- Between a servo motor's frame and its encoder, one part must carry the rear bearing and locate everything behind it.
- Datum: the frame's rear end, on the axis, measured rearward.
- Frame: 60 mm square, its corners cut away beyond 19.5 mm both ways so that the flange screws can pass; the part must keep within this outline. Bore 55 mm. M3 tie screws arrive at (±26, ±15) and end at 4.3 mm.
- Bearing: 10 x 22 x 6 mm, from -3 mm; it must slide. A wave washer, 1.2 mm high as fitted, pushes it forward with 30 N. Radial load 67 N.
- Shaft: 10 mm, up to 7 mm.
- Encoder carrier: stands at 4.5 mm. Its bore is 32.1 mm, with crush ribs reaching in to 31.93 mm, 2.2 mm deep. Three M2.5 screws at radius 20.5 mm, one straight above the axis and the others 120° to either side, end at -0.1 mm.
- Gasket: 1 mm thick, bore 52 mm, also at 4.5 mm, to be squeezed by 0.2 mm. The cap's four ribs come down inside it, from radius 24.5 mm outward, and stop 1.2 mm short of the cap's rim. M3 cap screws at (±15, ±26).
- Resin ahead: at -2.3 mm, and at -4 mm inside 29 mm diameter.
- 10,000 a year.

All the locating faces share one axis, which suits a die casting in A380 machined in two set-ups: spigot and bearing seat first, then the encoder side.

The plate is 4.5 mm thick because the M3 threads are cut directly in it. The tie screws get 4.3 mm of thread, which is short, so they are tightened with care. Between three ribs the front is cored out to a 2.5 mm web. The ribs lie in line with the carrier's screws and give them thread.

The bearing seat is 7.2 mm deep, for 6 mm of bearing and 1.2 mm of washer. It is 22.012 mm across, so the ring can slide.

On the back, a 31.97 mm boss meets the carrier's crush ribs. A ring of 51.9 mm outside and 48 mm inside centres the gasket. The ring is 2 mm high, and the cap's ribs land on it, so the ring and not the screw torque sets the squeeze.

The model, in FreeCAD:

```python
"""Rear shield. z = 0 is the frame's rear end; z points rearward and y down.
A name ending in _Y is a distance behind the motor's flange face, which lies 81 mm ahead of z = 0."""

import math
import FreeCAD as App
import Part
from FreeCAD import Vector

SQUARE = 60
FLANGE_T = 7
NOTCH, NOTCH_R, EDGE = 19.5, 5, 1.5  # corner relief for the flange screws, and the chamfer beside it
FRAME_L = 74
REAR_Y, REAR_T = FLANGE_T + FRAME_L, 4.5
GASKET_BORE = 52
TIE_X, TIE_Z = 26, 15  # body screws at (26, 15), cap screws at (15, 26)
SPIGOT_PLAY = 0.03
NEST_PLAY = 0.1
LEAD_IN, EASE = 0.5, 0.3  # large and small chamfers on seats
DIE_DRAFT = 2
CORE_DRAFT = 3
DIE_STOCK = 0.4  # on the machined faces of die castings
REAR_BORE = 55
REAR_BEARING, REAR_BEARING_Y = (10, 22, 6, 13.8), 78  # 6900 with C3 clearance: bore, outside, width, inner ring's outside
REAR_SEAT_OVER = 0.012
WAVE_HIGH = 1.2
RIB_W = 7
POCKET_R = 1.5
FLOOR_R = 0.8
REAR_SPIGOT, REAR_WEB, REAR_POCKET, REAR_HUB_D = 2, 2.5, (15.4, 24.8), 28
REAR_BOSS_D, REAR_BOSS_H, REAR_HOLE = 32, 2, 11
REAR_SEAT = (REAR_BEARING_Y - REAR_Y, REAR_BEARING_Y - REAR_Y + REAR_BEARING[2] + WAVE_HIGH)  # its mouth and floor
RING_D, RING_BORE = GASKET_BORE - NEST_PLAY, 48  # as high as the boss; it centres gasket and cap
POST_R = 20.5
POST_ANGLES = (30, 150, 270)
Z_AXIS = Vector(0, 0, 1)


def polar(radius, angle):
    return radius * math.cos(math.radians(angle)), radius * math.sin(math.radians(angle))


def corners(x, y):
    return [(x, y), (-x, y), (-x, -y), (x, -y)]


BODY_SCREWS = corners(TIE_X, TIE_Z)
CAP_SCREWS = corners(TIE_Z, TIE_X)
POSTS = [polar(POST_R, a) for a in POST_ANGLES]


def body_outline(inset, z):
    """The square with its relieved corners."""
    side, notch = SQUARE / 2 - inset, NOTCH - inset
    shift = inset * math.tan(math.radians(22.5))  # of the chamfers' ends along the sides
    low, high = NOTCH - EDGE - shift, SQUARE / 2 - EDGE - shift
    centre = NOTCH + NOTCH_R
    middle = centre - (NOTCH_R + inset) * math.sqrt(0.5)
    quarter = [(side, low), (high, notch), (centre, notch), (middle, middle), (notch, centre), (notch, high), (low, side), (-low, side)]
    edges = []
    for i in range(4):
        turn = App.Rotation(Z_AXIS, 90 * i)
        p = [turn.multVec(Vector(x, y, z)) for x, y in quarter]
        edges += [
            Part.LineSegment(p[0], p[1]),
            Part.LineSegment(p[1], p[2]),
            Part.Arc(p[2], p[3], p[4]),
            Part.LineSegment(p[4], p[5]),
            Part.LineSegment(p[5], p[6]),
            Part.LineSegment(p[6], p[7]),
        ]
    return Part.Wire([e.toShape() for e in edges])


def pocket_outline(inset, z):
    """One cored pocket of a shield, between the ribs at 30 and 150 degrees."""
    inner, outer, r = REAR_POCKET[0] + inset, REAR_POCKET[1] - inset, POCKET_R - inset
    rib = POST_ANGLES[0]
    to_rib = rib - 90  # direction from a corner's centre to the rib
    reach = RIB_W / 2 + POCKET_R
    in_angle = rib + math.degrees(math.asin(reach / (inner + r)))
    out_angle = rib + math.degrees(math.asin(reach / (outer - r)))
    in_centre = Vector(*polar(inner + r, in_angle), z)
    out_centre = Vector(*polar(outer - r, out_angle), z)
    p = [
        Vector(*polar(inner, in_angle), z),
        in_centre + Vector(*polar(r, (in_angle - 180 + to_rib) / 2), 0),
        in_centre + Vector(*polar(r, to_rib), 0),
        out_centre + Vector(*polar(r, to_rib), 0),
        out_centre + Vector(*polar(r, (out_angle + to_rib) / 2), 0),
        Vector(*polar(outer, out_angle), z),
    ]
    q = [Vector(-v.x, v.y, z) for v in p]
    edges = [
        Part.Arc(p[0], p[1], p[2]),
        Part.LineSegment(p[2], p[3]),
        Part.Arc(p[3], p[4], p[5]),
        Part.Arc(p[5], Vector(0, outer, z), q[5]),
        Part.Arc(q[5], q[4], q[3]),
        Part.LineSegment(q[3], q[2]),
        Part.Arc(q[2], q[1], q[0]),
        Part.Arc(q[0], Vector(0, inner, z), p[0]),
    ]
    return Part.Wire([e.toShape() for e in edges])


def ring(outside, bore, height, z):
    base = Vector(0, 0, z)
    return Part.makeCylinder(outside / 2, height, base).cut(Part.makeCylinder(bore / 2, height, base))


def hole(diameter, x=0, y=0):
    return Part.makeCylinder(diameter / 2, 40, Vector(x, y, -20))


def circles(part, diameter, z):
    """The round edges of that diameter about the axis, at that height."""
    return [
        e for e in part.Edges
        if isinstance(e.Curve, Part.Circle)
        and abs(e.Curve.Radius - diameter / 2) < 0.004
        and (e.Curve.Center - Vector(0, 0, z)).Length < 0.01
    ]


def rear_pockets():
    bottom, top = -REAR_SPIGOT - DIE_STOCK, REAR_T - REAR_WEB
    inset = (top - bottom) * math.tan(math.radians(CORE_DRAFT))
    pocket = Part.makeLoft([pocket_outline(0, bottom), pocket_outline(inset, top)], True, True)
    pocket = pocket.makeFillet(FLOOR_R, [e for e in pocket.Edges if e.CenterOfMass.z > top - 0.01])
    return [pocket.rotated(Vector(0, 0, 0), Z_AXIS, angle) for angle in (0, 120, 240)]


spigot, boss, seat_d = REAR_BORE - SPIGOT_PLAY, REAR_BOSS_D - SPIGOT_PLAY, REAR_BEARING[1] + REAR_SEAT_OVER
(mouth, floor), back = REAR_SEAT, REAR_T + REAR_BOSS_H

draft = REAR_T * math.tan(math.radians(DIE_DRAFT))
shield = Part.makeLoft([body_outline(0, 0), body_outline(draft, REAR_T)], True, True)
shield = shield.fuse(Part.makeCylinder(spigot / 2, REAR_SPIGOT, Vector(0, 0, -REAR_SPIGOT)))
shield = shield.cut(rear_pockets())
shield = shield.fuse([
    Part.makeCylinder(boss / 2, REAR_BOSS_H, Vector(0, 0, REAR_T)),
    ring(RING_D, RING_BORE, REAR_BOSS_H, REAR_T),
    Part.makeCylinder(REAR_HUB_D / 2, -mouth, Vector(0, 0, mouth)),
]).removeSplitter()
shield = shield.cut(Part.makeCylinder(seat_d / 2, floor - mouth, Vector(0, 0, mouth)))
shield = shield.cut(hole(REAR_HOLE)).removeSplitter()

shield = shield.makeChamfer(LEAD_IN, circles(shield, spigot, -REAR_SPIGOT) + circles(shield, seat_d, mouth) + circles(shield, boss, back))
shield = shield.makeChamfer(EASE, circles(shield, RING_D, back))

screw_holes = [hole(3, x, y) for x, y in BODY_SCREWS + CAP_SCREWS]
post_holes = [hole(2.5, x, y) for x, y in POSTS]
result = shield.cut(screw_holes + post_holes)
Part.show(result)
```
